A fitter cleans a hydraulic oil tank through a round hole in its side. This is the lid for that hole.

- Hole: 250 mm across, in a flat upright wall.
- Gasket: soft foam ring, 264 inside, 300 outside, 4 mm thick; it should be squeezed to 2.7 mm.
- Fixing: one central M12 bolt, with a sealing washer. It screws in behind a boss 30 mm across, whose end stands 36.7 mm out from the wall. The lid must come to rest on that boss.
- A G1/8 plug goes in 105 mm from the centre, 15° from the lowest point.
- The oil covers most of the hole, but the tank is vented.
- It comes off and goes back with one spanner, for years, without leaking.
- 25 a year.

One bolt in the middle has to press a gasket at the rim. A flat sheet would bow and let the rim lift, so the lid is a dome. At 25 a year a press tool can't pay; spinning 3 mm DC01 needs only a former.

The 300 mm disc has a flat brim from about 139 mm radius outward, which presses on the outer 11 mm of the gasket. The dome rises 34 mm. With the crown resting on the boss at 36.7 mm, the brim stands 2.7 mm from the wall, so the boss sets the squeeze and the fitter can't overdo it. The crown is flat to about 26 mm radius, for boss and washer, with a 13.5 mm hole.

The plug's thread is tapped straight into the slope. Three turns, set with sealant, are enough without pressure.

The model, in FreeCAD:

```python
"""Cleanout cover."""

import math
import FreeCAD as App
import Part
from FreeCAD import Vector

G1_8 = (9.728, 0.907)
COVER_D = 300
COVER_RISE = 34
COVER_T = 3
COVER_CROWN, COVER_BRIM, COVER_BEND, COVER_PLUG = 30, 132, 30, (-75, 105)  # plug: bearing, radius
CLEAR = {3: 3.4, 4: 4.5, 5: 5.5, 6: 6.6, 8: 9, 10: 11, 12: 13.5, 16: 17.5}
Y = Vector(0, 1, 0)
Z = Vector(0, 0, 1)


def outline(points, radii):
    """A face through the points; a radius other than 0 rounds that corner."""
    corners = []
    for i, (p, r) in enumerate(zip(points, radii)):
        if not r:
            corners.append((p,))
            continue
        u = (points[i - 1] - p).normalize()
        v = (points[(i + 1) % len(points)] - p).normalize()
        half = u.getAngle(v) / 2
        reach = r / math.tan(half)
        middle = p + (u + v).normalize() * (r / math.sin(half) - r)
        corners.append((p + u * reach, middle, p + v * reach))
    edges = []
    for corner, following in zip(corners, corners[1:] + corners[:1]):
        if len(corner) == 3:
            edges.append(Part.Arc(*corner).toShape())
        edges.append(Part.LineSegment(corner[-1], following[0]).toShape())
    return Part.Face(Part.Wire(edges))


def folded(points, t, radius):
    """The section, in the XZ plane, of a bent strip whose right side runs through the points."""
    path = [Vector(x, 0, z) for x, z in points]
    lefts = [(b - a).cross(Y).normalize() for a, b in zip(path, path[1:])]
    other = [path[0] + lefts[0] * t]
    other += [p + (a + b) * (t / (1 + a.dot(b))) for p, a, b in zip(path[1:], lefts, lefts[1:])]
    other.append(path[-1] + lefts[-1] * t)
    leftward = [a.cross(b).y < 0 for a, b in zip(lefts, lefts[1:])]
    path_radii = [0] + [radius + t * k for k in leftward] + [0]
    other_radii = [0] + [radius + t * (not k) for k in leftward] + [0]
    return outline(path + other[::-1], path_radii + other_radii[::-1])


COVER_KNEE = (85, 12)  # where the dome steepens: radius, fall from the crown
COVER_PATH = [(CLEAR[12] / 2, 0), (COVER_CROWN, 0), COVER_KNEE, (COVER_BRIM, COVER_RISE), (COVER_D / 2, COVER_RISE)]
COVER_FALL = math.atan2(COVER_RISE - COVER_KNEE[1], COVER_BRIM - COVER_KNEE[0])
COVER_PLUG_SEAT = (App.Placement(Vector(0, 0, 0), App.Rotation(Z, -COVER_PLUG[0]))
                   * App.Placement(Vector(COVER_PLUG[1], 0, COVER_KNEE[1] + (COVER_PLUG[1] - COVER_KNEE[0]) * math.tan(COVER_FALL)),
                                   App.Rotation(Y, 180 - math.degrees(COVER_FALL))))


def make_cleanout_cover():
    """Spun; its crown lies on z = 0 and its brim is uppermost. On the tank, +Z points to the wall and +Y down."""
    cover = folded(COVER_PATH, COVER_T, COVER_BEND).revolve(Vector(0, 0, 0), Z, 360)
    plug = Part.makeCylinder(G1_8[0] / 2, 8, Vector(0, 0, 2 - 8))  # three threads, set with sealant: the tank has no pressure
    return cover.cut(plug.transformed(COVER_PLUG_SEAT.toMatrix()))


result = make_cleanout_cover()
Part.show(result)
```
